- Joins a shaker's circling posts to the drawer slides of its flask tray. Datum: platform centre, z = 0 at the posts' tops; mm.
- Four posts, M6 threads, at x ±140, y ±105, each circling at a radius of 8. Fixed collars, 40 across, surround them, ending at z −4; drips must not fall in.
- Slides 350 long and 35 high, with backs at x ±248.4. M4 screws at y −118, 22 and 162, z 22.8.
- A spring plunger on the tray's right side enters a conical bush, 10 outside, at y −164, z 22.8. Its pin must retract by itself as the tray is pushed home.
- The tray's underside is at z 42. Its front lip hangs to z 6, inner face y −193.5; fingers pull behind its middle.
- The chamber floor, at z −24, is wiped by hand from above with the tray off.
- Tray and flasks weigh 17 kg. They draw out 380 and shake at 7.9 m/s².
- Ethanol, 60 °C; 800 a year.

Everything here circles at speed, so light metal pays. I fold the carrier from 4 mm 5052 aluminium, which bends well at a 5 mm inside radius and stands ethanol bare.

The side walls turn up to z 38 and take the slides. The front and back edges turn down 19 mm. Together they stiffen the deck against the 17 kg hanging out in front. The deck's front edge stops at y −168, which leaves 25 mm for fingers behind the tray's lip.

The deck runs over all four collars as a roof, 4 mm above them. Between them a 180 × 150 window lets a hand reach the floor.

At its front the right wall bends inward by 30° for 16 mm. The plunger's pin rides up this ramp and drops into the bush. The bush sets where the tray stands, so its seat is drilled and reamed in a jig that locates on the slide's holes, rather than left as a laser cut.

CAD program (OpenSCAD, mm):

```openscad
// Carrier. Here z is measured from the bench: the posts' tops, z = 0 in the brief, are at CARRIER_Z, 146.2.

$fn = 96;

T = 1.2;
FOOT_H = 13;
WIDE = 10;
PIN_LOW = 66;
PLATE_T = 6;
PLATE_Z = PIN_LOW + WIDE;
POST_XY = [140, 105];
POST_H = 50;
TRAY_W = 526;
TRAY_T = 1.5;
SLIDE_T = 13.1;
SLIDE_Z = 169;
SLIDE_Y = 22;
SLIDE_PITCH = 140;
CARRIER_HALF = TRAY_W / 2 - TRAY_T - SLIDE_T;
CARRIER_T = 4;
CARRIER_R = 5;
CARRIER_WINDOW = [180, 150];
CARRIER_Y = [-168, 195];  // its front leaves room for fingers behind the tray's lip
CARRIER_LIP = 212;
CARRIER_LIP_H = 19;
LOCK_Y = -164;
BUSH_D = 10;
RAMP_Y = -175.5;
RAMP_L = 16;
RAMP_ANGLE = 30;
BASE_TOP = FOOT_H + T;
CARRIER_Z = BASE_TOP + PLATE_Z + PLATE_T + POST_H;

low = CARRIER_Z;
top = SLIDE_Z + 15;
front = CARRIER_Y[0];
back = CARRIER_Y[1];
deck = low + CARRIER_T;
bend = CARRIER_R + CARRIER_T + 1;
eps = 0.1;

// Unit normal to the left of the line from a to b
function left(a, b) = [a.y - b.y, b.x - a.x] / norm(b - a);

function turned(v, angle) =
    [v.x * cos(angle) - v.y * sin(angle), v.x * sin(angle) + v.y * cos(angle)];

// Points of a bend at p, between lines with the left normals a and b
function arc(p, a, b, outer, r) =
    let (centre = p + (a + b) * outer / (1 + a * b),
         turn = acos(a * b),
         steps = ceil($fn * turn / 360))
    [for (i = [0 : steps]) centre - r * turned(a, turn * i / steps)];

// One face of the sheet, inset to the left of the line through the corners
function face(corners, t, radius, inset) =
    let (n = len(corners),
         lefts = [for (i = [0 : n - 2]) left(corners[i], corners[i + 1])])
    concat(
        [corners[0] + lefts[0] * inset],
        [for (i = [1 : n - 2])
            each arc(corners[i], lefts[i - 1], lefts[i], radius + t, radius + t - inset)],
        [corners[n - 1] + lefts[n - 2] * inset]
    );

// Section of a sheet t thick, lying to the left of a line through the corners,
// bent to the left at each of them; radius is that of the inside of the bend
module folded(corners, t, radius) {
    inner = face(corners, t, radius, t);
    polygon(concat(
        face(corners, t, radius, 0),
        [for (i = [len(inner) - 1 : -1 : 0]) inner[i]]
    ));
}

module tray_bracket() {
    translate([0, back - bend, 0])
        rotate([90, 0, 0])
            linear_extrude(back - front - 2 * bend)
                folded([
                    [-CARRIER_HALF, top],
                    [-CARRIER_HALF, low],
                    [CARRIER_HALF, low],
                    [CARRIER_HALF, top]
                ], CARRIER_T, CARRIER_R);
}

module lips() {
    translate([-CARRIER_LIP, 0, 0])
        rotate([90, 0, 90])
            linear_extrude(2 * CARRIER_LIP)
                folded([
                    [back, deck - CARRIER_LIP_H],
                    [back, deck],
                    [front, deck],
                    [front, deck - CARRIER_LIP_H]
                ], CARRIER_T, CARRIER_R);
}

// the ramp lifts the lock's pin as the tray comes home
module lock_ramp() {
    translate([0, 0, low + bend])
        linear_extrude(top - low - bend)
            folded([
                [CARRIER_HALF - RAMP_L * sin(RAMP_ANGLE), RAMP_Y - RAMP_L * cos(RAMP_ANGLE)],
                [CARRIER_HALF, RAMP_Y],
                [CARRIER_HALF, 0]
            ], CARRIER_T, CARRIER_R);
}

module opening(size, r) {
    linear_extrude(CARRIER_T + 2 * eps)
        offset(r = r)
            square([size.x - 2 * r, size.y - 2 * r], center = true);
}

module pierce(d, depth = 5) {
    cylinder(d = d, h = 2 * depth, center = true);
}

module carrier() {
    difference() {
        union() {
            tray_bracket();
            lips();
            lock_ramp();
        }

        // a hand wipes the floor through it
        translate([0, 0, low - eps])
            opening(CARRIER_WINDOW, 20);

        // posts
        for (x = [-1, 1], y = [-1, 1])
            translate([x * POST_XY.x, y * POST_XY.y, low])
                pierce(6.6);

        // slides, through both sides
        for (k = [-1 : 1])
            translate([0, SLIDE_Y + k * SLIDE_PITCH, SLIDE_Z])
                rotate([0, 90, 0])
                    pierce(4.5, TRAY_W);

        // lock's bush
        translate([CARRIER_HALF, LOCK_Y, SLIDE_Z])
            rotate([0, 90, 0])
                pierce(BUSH_D);
    }
}

carrier();
```
